Two upright fins steady a small flying wing in yaw, one on each side of its propeller. Each stands on a raised foot on the body, 10.6 mm wide and about 102 mm long, that already leans outward by 13°.

Measured from the front of that foot, a slot is centred 36 mm aft. It is 48.1 mm long and 7.6 mm wide at its mouth and 7.05 mm deep, with walls closing in by 15° a side.

Side load in flight is 2 N, about 50 mm up. The fin will be knocked in grass landings and in the carton, whose lid allows 115 mm above the foot. Mass matters, because the fins sit behind the balance point.

We need 20,000 a year, left and right together, and tooling money is short.

Tooling money decides the section: it is symmetrical, so one mould makes left and right fins. The body's foot already supplies the lean.

I mould it flat in bead foam, parted round its edge. Foam is light and springs back from knocks. The fin is about 109 mm high, 100 mm long at the root and 10 mm thick there, and covers most of the foot's width. It sweeps back and thins toward the tip. The trailing edge stays 3 mm thick so that it fills.

A wedge-shaped tab fits the slot and is glued in. Its 15 degree sides centre the fin as it goes down. At the tab's mouth the side load gives 2 N x 50 mm / 450 mm³ = 0.2 MPa, which is low for a dense foam. At its tip the tab is still about 3.7 mm thick.

The part in build123d (millimetres):

```python
"""Fin."""

import functools
import math
from build123d import *

PARTING = 0.5  # the mould's halves part this far over the fin's middle plane
EDGE = 3  # trailing edges, the thinnest foam that fills
REFLEX = 1.8  # default rise of a trailing edge; the fin is lofted with 0
SEAM_DRAFT = 1  # faces that meet in a seam
FIN_ROWS = [  # x runs up the fin
    (x, lead, trail, 0, half, crest, half, crest, 1.2)
    for x, lead, trail, half, crest in [
        (-2, -1, 100, 5, 30), (22, 13, 121, 5, 30), (46, 32, 139, 4.5, 30), (68, 55, 156, 4, 32),
        (87, 80, 165, 3.5, 34), (102, 108, 161, 2.8, 38), (109, 142, 157, 1.7, 50)]
]
TAB_Y, TAB_LENGTH, TAB_WIDTH, TAB_DEPTH, TAB_TAPER = 36, 48, 7.5, 7, 15
FAR = 60  # a cutter's reach past the skin


def faired(rows, steps=2):
    """Rows along the cubic B-spline that has the given rows as its control points."""
    ends = [[2 * a - b for a, b in zip(rows[i], rows[j])] for i, j in ((0, 1), (-1, -2))]
    cage, out = [ends[0], *rows, ends[1]], []
    for k in range((len(rows) - 1) * steps + 1):
        i = min(k // steps, len(rows) - 2)
        t = k / steps - i
        weights = ((1 - t) ** 3, 3 * t**3 - 6 * t * t + 4, -3 * t**3 + 3 * t * t + 3 * t + 1, t**3)
        out.append([sum(w * v for w, v in zip(weights, column)) / 6 for column in zip(*cage[i:i + 4])])
    return out


def curve(points):
    return Edge.make_spline([Vector(p) for p in points], parameters=list(range(len(points))))


def ordinate(s, height, crest, tail, hollow):
    """Height of an aerofoil's side at the part s of its chord: an ellipse to the crest, then a cubic."""
    if s <= crest:
        return height * math.sqrt(1 - (1 - s / crest) ** 2)
    t = (s - crest) / (1 - crest)
    return tail + (height - tail) * (1 - t * t * (hollow - (hollow - 1) * t))


def aerofoil(row, reflex):
    x, lead, trail, rise, top, crest, bottom, keel, hollow = row
    spots = [(s := 1 - math.cos(k * math.pi / 24), lead + s * (trail - lead)) for k in range(13)]
    tail = EDGE / 2 + rise / 20  # half the edge's thickness; rise is 0 all the way up the fin
    upper = [(x, y, rise + ordinate(s, top, crest / 100, tail + reflex, hollow)) for s, y in spots]
    lower = [(x, y, rise - ordinate(s, bottom, keel / 100, tail - reflex, 1.2)) for s, y in spots]
    return Wire([curve(upper[::-1] + lower[1:]), Edge.make_line(lower[-1], upper[-1])])


def lofted(rows, reflex=REFLEX):
    return Solid.make_loft([aerofoil(row, reflex) for row in faired(rows)])


def oblong(x0, x1, y0, y1, r=0):
    return [(x0, y0, r), (x1, y0, r), (x1, y1, r), (x0, y1, r)]


def outline(corners, grow=0, z=0):
    """The closed line round these corners, which run anticlockwise, grown all round, at height z."""
    points, arcs = [Vector(x, y, z) for x, y, _ in corners], []
    for k, point in enumerate(points):
        come, go = (point - points[k - 1]).normalized(), (points[(k + 1) % len(points)] - point).normalized()
        turn = math.atan2(come.cross(go).Z, come.dot(go))
        out = (come + go).cross(Vector(0, 0, 1)).normalized()
        point += out * (grow / math.cos(turn / 2))
        r = corners[k][2] and max(corners[k][2] + (grow if turn > 0 else -grow), 0.2)
        reach, bulge = r * math.tan(abs(turn) / 2), math.copysign(r / math.cos(turn / 2) - r, turn)
        arcs.append((point - come * reach, point - out * bulge, point + go * reach))
    edges = []
    for k, (start, middle, end) in enumerate(arcs):
        edges.append(Edge.make_line(arcs[k - 1][2], start))
        if corners[k][2]:
            edges.append(Edge.make_three_point_arc(start, middle, end))
    return Wire(edges)


def tapered(corners, z0, z1, taper, grow=0):
    """The outline at z0, drawn to z1; it narrows by the taper, or widens if that is negative."""
    far = grow - abs(z1 - z0) * math.tan(math.radians(taper))
    return Solid.make_loft([outline(corners, grow, z0), outline(corners, far, z1)], ruled=True)


def trimmer(corners, reach=FAR, grow=0, draft=SEAM_DRAFT):
    """A cutter that leaves walls drafted both ways from the parting."""
    far = grow + reach * math.tan(math.radians(draft))
    levels = ((far, PARTING - reach), (grow, PARTING), (far, PARTING + reach))
    return Solid.make_loft([outline(corners, *level) for level in levels], ruled=True)


def fin_tab(grow=0):
    """A wedge, so that its leaning slot still draws straight up."""
    plan = oblong(-TAB_WIDTH / 2, TAB_WIDTH / 2, TAB_Y - TAB_LENGTH / 2, TAB_Y + TAB_LENGTH / 2, 3)
    over = 0.5
    return tapered(plan, over, -TAB_DEPTH - grow, TAB_TAPER, grow + over * math.tan(math.radians(TAB_TAPER)))


@functools.cache
def make_fin():
    """Lies flat as moulded: x up the fin, y aft. One moulding serves both sides."""
    with BuildPart() as fin:
        add(lofted(FIN_ROWS, 0))
        add(trimmer(oblong(-20, 0, -20, 140), 10), mode=Mode.SUBTRACT)
        add(fin_tab().moved(Rot(0, 90, 0)))
    return fin.part


result = make_fin()
```
